Two thumbscrews clamp the syringes of a laboratory pump. They push this part away from the syringe block, and it pulls two tie rods that run through the block to the clamp's jaw on the far side.

- Datum: the deck (z = 0) and the block's middle line (y = 0), seen along the syringes.
- Syringe block: 32.5 mm high, standing on the deck.
- Tie rods: 8 mm, at y = ±8, z = 16.5, ending on the part's inner face and tapped M5.
- Thumbscrews: at y = ±30, z = 24, each in a flanged nut with a spigot 6.45 mm across and 2.4 mm long. The flange bears on the inner face.
- Load: a firm finger grip gives 430 N on each thumbscrew.
- Syringe barrels pass at y = ±12.7. The largest is 17 mm, with its axis at z = 35.4, and is lifted out upward.
- Splashes of saline and buffer; wiped clean.
- 800 a year.

This is a beam: pushed at its ends, held near its middle. The lever is 30 - 8 = 22 mm, so 430 N bends it with 9.5 N·m at the tie rods.

There the section is weakest. A V notch for the barrel cuts it from above and a 5.5 mm hole goes through it, which leaves 20.8 mm of height. At 2.5 mm thick the stress is about 440 MPa, with higher peaks at the hole's edge. Annealed stainless steel yields well below that, so the plate is hard 301 spring sheet. It is laser cut flat, tumbled and blackened.

The notches' points lie at z = 22.6, which clears the 17 mm barrel by 0.5 mm; any deeper would only weaken the beam. The lower corners are cut away toward the ends, where the moment fades. Holes of 6.6 mm take the nuts' spigots, which are a little shorter than the plate is thick, so that they don't stand out.

The model, in build123d:

```python
"""Clamp plate. Outside the syringe block: its two thumbscrews push it away, and so pull the tie rods.

Fingers give 430 N a screw, and so 440 MPa across the plate at the tie rods, with peaks of some 750 at the edges of their holes:
it is cut from hard sheet, and the rods are hardened.
The rods' ends take 180 MPa of bending under 280 MPa of preload from their M5 screws, and so stay shut.

Drawn lying flat: x and y here are y and z on the pump, and z = 0 is the inner face, toward the block."""

from build123d import *

M5_CLEAR = 5.5
BLOCK_H = 32.5
PLATE = 2.5
VEE_Y = 12.7
TIE_Y = 8
TIE_Z = 16.5
CLAMP_NOTCH_Z = 22.6                            # points of the notches, which clear the barrels
CLAMP_SCREW_Y = 30
CLAMP_SCREW_Z = 24
CLAMP_NUT_HOLE = 6.6


def notches(vertex):
    """Both V notches of a bracket, opening upward from that height."""
    with BuildSketch() as sketch:
        with Locations((-VEE_Y, vertex), (VEE_Y, vertex)):
            Polygon((0, 0), (12, 12), (-12, 12), align=None)
        fillet(sketch.vertices().group_by(Axis.Y)[0], 1)
    return sketch.sketch


half, top, waist = CLAMP_SCREW_Y + 6.5, BLOCK_H - 0.5, TIE_Y + 7
vees = notches(CLAMP_NOTCH_Z)
with BuildPart() as plate:
    with BuildSketch() as outline:
        Polygon((-waist, 1), (waist, 1), (half, 15), (half, top), (-half, top), (-half, 15), align=None)
        fillet(outline.vertices(), 4)
        add(vees, mode=Mode.SUBTRACT)
        with Locations((-TIE_Y, TIE_Z), (TIE_Y, TIE_Z)):
            Circle(M5_CLEAR / 2, mode=Mode.SUBTRACT)
        with Locations((-CLAMP_SCREW_Y, CLAMP_SCREW_Z), (CLAMP_SCREW_Y, CLAMP_SCREW_Z)):
            Circle(CLAMP_NUT_HOLE / 2, mode=Mode.SUBTRACT)
    extrude(amount=PLATE)

result = plate.part
```
